A cup magazine turns in quarter steps about an upright axis. It has two acrylic discs, 290 mm across, whose facing sides must be held 130 mm apart, parallel and on one axis; this part does that, and it drives the upper disc. Four cup tubes of 90 mm outside diameter pass through both discs, with their centres 90 mm from the axis. On the lower disc, four screw heads of 7 mm stand on a radius of 18 mm and have to stay clear.

The tubes hang from the upper disc and weigh about 26 N with it. The drive can give 7 N m if something jams. The place is dry and indoors, above food. One goes in each machine, 200 a year.

Between the screw heads and the cup tubes there is a ring of free room from about 22 to 45 mm radius. A tube uses it best: the further out the wall, the better it holds the discs parallel. I take acrylic tube of 80 mm outside and 3 mm wall, which stays 5 mm clear of the cup tubes and leaves the screw heads open inside.

Acrylic bonds to the acrylic discs, so the joint needs no screws or flanges. Each end offers 726 mm² of glue face. A jam at 7 N m shears it with 7,000 / (38.5 × 726) = 0.25 MPa, and the weight adds 0.04 MPa of pressure.

The only work is to saw it to 130 mm with both ends square, as they set the discs parallel. Its plain ends don't centre the discs, though. So the four cup tubes must stand in both discs while the glue sets, trued from two sides with a square on the lower disc, as leaning tubes would let the upper one sit several millimetres off. Their holes are only 0.8 mm wider than the tubes, which then brings the discs onto one axis and the holes in line to within that play.

CAD program (CadQuery, mm):

```python
"""Turret core."""

import cadquery as cq

CUP_TUBE_WALL = 3
SPIDER_T = 8
SPIDER_Z = (62, 200)
CORE_D = 80


def ring(outside, bore, length):
    """Round tube, washer or bush along z."""
    return cq.Workplane("XY").circle(outside / 2).circle(bore / 2).extrude(length)


result = ring(CORE_D, CORE_D - 2 * CUP_TUBE_WALL, SPIDER_Z[1] - SPIDER_Z[0] - SPIDER_T)
```
